When the cover of a 690 V indoor fuse switch is lifted off with its fuses, this guard keeps a 12 mm finger off the lower jaws and cable clamps, yet pulls off forward for wiring. With x from the middle pole, y down from the fuses' middle and z forward from the mounting plate, jaws begin at y 40.5 on x 0 and ±82.5, below a sill ending at z 53.8; 2.1 mm pole walls at x ±41.25 end at z 91.5, with notches 4.2 mm deep from y 103.9 to 106.1; side walls at x ±122.4 have 6.5 mm windows at y 54.5, topped at z 30; and the end cap has lugs to block from moving down at x ±33, y 109.9, z 77 to 80, and ribs to click behind at the same x, from y 125.5 down and z 81 forward. Fuse bodies (to y 37.5) and 6 mm blades (to y 75) swing about y 104, z 73.5, cover lugs pass the windows outside x 118 above z 65, and we need 20,000 yearly.

The guard has to fit between live jaws and swinging fuses. I mould it in glass-filled, V0-rated PA6, which insulates and lets the latches be part of it.

A 2 mm plate covers jaws and clamps. From it a ribbed apron, 1.6 mm thick and thinning rearward, reaches back to z 54, just in front of the sill. Slots about 8 mm wide pass the blades but not a finger; reach to the jaws is to be tested.

At the plate's face, z 93.5, a swinging body reaches y = 104 - √(66.5² - 20²) = 40.6. The apron's top therefore leans back 2.5 mm, to y 41.3. The blades reach y = 104 - √(29² - 20²) = 83, so their slots run to 87.

Each latch leg is cranked inward past the cover's lugs. Its 1.2 mm barb sits 61.7 mm behind the plate, so springing it in strains the leg only about 1.5 x 3.2 x 1.2 / 61.7² = 0.15%. Two ribs drop behind the cap's lugs, so the cap cannot come off first.

The part in build123d (millimetres):

```python
"""Lower guard."""

from math import radians, tan
from build123d import *

DRAFT = 0.6
PLAY = 0.2
SIDE_PLAY = 0.3
SLOPE = tan(radians(DRAFT))
PITCH = 82.5
POLES = (-PITCH, 0, PITCH)
DIVIDE = PITCH / 2
HALF, END, RIM = 125, 128.5, 91.5
SIDE_T, FLOOR_T, RIB_T = 2, 2.5, 2
INSIDE = HALF - SIDE_T
PLINTH = 20
FLOOR = PLINTH + FLOOR_T
SEAM_END = 125.5
LATCH_Y = 54.5
LATCH_Z = 30
DIVIDE_T = 3.5
KEY_Y = 104
KEY_H = 4
FORK_X = 118
POCKET_X = FORK_X - 0.6
JAW_Y = 42
JAW_SHIFT = 1.5  # all jaws stand so much higher than the fuse, whose upper rear corner rises as it swings
GUARD_T = 2
LOWER_GUARD_END = 126.5
APRON_T, APRON_Z, HOOD_Z, APRON_RIB_X, APRON_RIB_L = 1.6, 54, 83, 32, 7
APRON_Y = JAW_Y - PLAY / 2 - APRON_T
LOWER_APRON = (APRON_Y - JAW_SHIFT, 2.5)
GUARD_TOP = RIM + GUARD_T
SOCKET, SOCKET_SIZE, SOCKET_H, SOCKET_PITCH = (13, 82), (7, 12.5), 20, 5.5
LEAD_Y, LEAD_H = 56, 10
LABEL, DIMPLE_Y, DIMPLE_D = (79, 113, 107, 120), 116, 7
SLOT_W, SLOT_END, LOWER_SLOT_END, LAP = 8, 82, 87, 8
LEG_T, LEG_W, LEG_BARB, KNEE_Z, CLICK_T, CLICK_W, CLICK_BEAD = 3.2, 7.4, 1.2, 60, 1.4, 6, 1
HOOK_NOSE = 4
TIE_X = 33
TIE_Z = 77
TIE_Y = 110
LEDGE_Z, CLICK_Z = TIE_Z + HOOK_NOSE, TIE_Z + 0.5


def span(x0, x1, y0, y1, mode=Mode.ADD):
    """A rectangle by its edges."""
    with Locations(((x0 + x1) / 2, (y0 + y1) / 2)):
        Rectangle(abs(x1 - x0), abs(y1 - y0), mode=mode)


def drafted(x0, x1, y0, y1, root, tip, mode=Mode.ADD):
    """A rib or pocket that has these edges at the height root and narrows by the draft toward tip."""
    solid = Solid.extrude_taper(Face.make_rect(abs(x1 - x0), abs(y1 - y0)), (0, 0, abs(tip - root)), DRAFT)
    add(solid.moved(Location(((x0 + x1) / 2, (y0 + y1) / 2, root), (0 if tip > root else 180, 0, 0))), mode=mode)


def each_pole(y=0):
    return Locations([(x, y) for x in POLES])


def fuse_bay(start, lean):
    """The room before a guard's front edge, which the fuses swing past."""
    with BuildPart() as bay:
        with BuildSketch(Plane.YZ):
            Polygon((0, HOOD_Z), (start, HOOD_Z), (start + lean, GUARD_TOP), (0, GUARD_TOP))
        extrude(amount=HALF, both=True)
    return bay.part


def click_leg():
    """The leg at a guard's far end; its bead, ramped both ways, clicks behind a rib of the cap and pulls out again."""
    face = SEAM_END - PLAY
    with BuildPart() as leg:
        with BuildSketch(Plane.YZ):
            Polygon((face, RIM), (face - CLICK_T, RIM), (face - CLICK_T + PLAY, CLICK_Z), (face - PLAY, CLICK_Z),
                    (face + CLICK_BEAD, LEDGE_Z - 1.5), (face + CLICK_BEAD, LEDGE_Z - 1.1), (face, LEDGE_Z + PLAY))
        extrude(amount=DIVIDE)
        drafted(TIE_X - CLICK_W / 2, TIE_X + CLICK_W / 2, 0, END, RIM, TIE_Z, Mode.INTERSECT)
    return leg.part


def guard(start, lean, end):
    """The guard's plate, apron, legs and rear ribs. For wiring, the two latches are pressed in through the base's sides and the guard pulls off forward."""
    inner, outer, catch = POCKET_X - LEG_T, INSIDE - 0.7, LATCH_Z - PLAY
    back, thinner, lap = start + APRON_T, (HOOD_Z - APRON_Z) * SLOPE, (DIVIDE_T + PLAY) / 2
    with BuildPart() as part:
        # Latch leg, cranked behind the cover's lugs
        with BuildSketch(Plane.XZ.offset(-LATCH_Y)):
            Polygon((POCKET_X, RIM), (inner, RIM), (inner + 0.3, KNEE_Z - 1.5), (outer - 2.7, KNEE_Z - 6.5), (outer - 2.3, FLOOR + 0.5),
                    (outer - 0.5, FLOOR + 0.5), (outer + LEG_BARB, catch - 1.5), (outer + LEG_BARB, catch), (outer, catch),
                    (outer, KNEE_Z - 5), (POCKET_X, KNEE_Z))
        extrude(amount=LEG_W, both=True)
        drafted(0, END, LATCH_Y - LEG_W / 2, LATCH_Y + LEG_W / 2, RIM, FLOOR, Mode.INTERSECT)
        with BuildSketch(Plane.XY.offset(RIM)):
            span(0, POCKET_X, start, end)
        extrude(amount=GUARD_T)
        # Ribbed apron down to the base's sill, slotted for the blades
        with BuildSketch(Plane.YZ):
            Polygon((start, GUARD_TOP), (start, HOOD_Z), (start + thinner, APRON_Z), (back - thinner, APRON_Z), (back, HOOD_Z),
                    (back + lean, GUARD_TOP))
        extrude(amount=PITCH + APRON_RIB_X)
        with each_pole(), GridLocations(2 * APRON_RIB_X, 0, 2, 1):
            drafted(-RIB_T / 2, RIB_T / 2, start - (RIM - HOOD_Z) * SLOPE, start + APRON_RIB_L, RIM, APRON_Z)
        with each_pole():
            drafted(-(SLOT_W + PLAY) / 2, (SLOT_W + PLAY) / 2, 0, SLOT_END, APRON_Z, RIM, Mode.SUBTRACT)
        # Two ribs lap the pole wall, and a key between them lies in its notch
        with Locations((DIVIDE, 0)):
            drafted(-lap - 1.2, lap + 1.2, start + 0.5, SEAM_END - PLAY, RIM, RIM - LAP)
            drafted(-lap, lap, 0, END, APRON_Z, RIM, Mode.SUBTRACT)
            drafted(-lap, lap, KEY_Y, KEY_Y + RIB_T, RIM, RIM - KEY_H)
        # A rib drops behind the lug of the cap's tie, so that the cap comes off only after the guard
        drafted(TIE_X - RIB_T / 2, TIE_X + RIB_T / 2, TIE_Y, TIE_Y + LAP, RIM, TIE_Z + SIDE_PLAY)
        add(click_leg())
        add(fuse_bay(start, lean), mode=Mode.SUBTRACT)
        split(bisect_by=Plane.YZ)
        mirror(about=Plane.YZ)
    return part.part


with BuildPart() as part:
    add(guard(*LOWER_APRON, LOWER_GUARD_END))
    # Blade slots with lead-in ribs, and a twin socket post beside each
    with each_pole():
        drafted(-SLOT_W / 2, SLOT_W / 2, 0, LOWER_SLOT_END, GUARD_TOP, RIM, Mode.SUBTRACT)
        with GridLocations(SLOT_W + RIB_T + 1, 0, 2, 1):
            drafted(-RIB_T / 2, RIB_T / 2, LEAD_Y, SLOT_END, GUARD_TOP, GUARD_TOP + LEAD_H)
    with BuildSketch(Plane.XY.offset(GUARD_TOP)), each_pole(), Locations(SOCKET):
        RectangleRounded(*SOCKET_SIZE, 2.5)
    extrude(amount=SOCKET_H, taper=DRAFT)
    with each_pole(), Locations((*SOCKET, GUARD_TOP + SOCKET_H / 2)), GridLocations(0, SOCKET_PITCH, 1, 2):
        Cone(1.5, 1.7, SOCKET_H, mode=Mode.SUBTRACT)
    # Field for a circuit label, and a dimple
    with BuildSketch(Plane.XY.offset(GUARD_TOP)):
        span(*LABEL)
        with Locations((0, DIMPLE_Y)):
            Circle(DIMPLE_D / 2)
    extrude(amount=-0.5, mode=Mode.SUBTRACT)

result = part.part
```
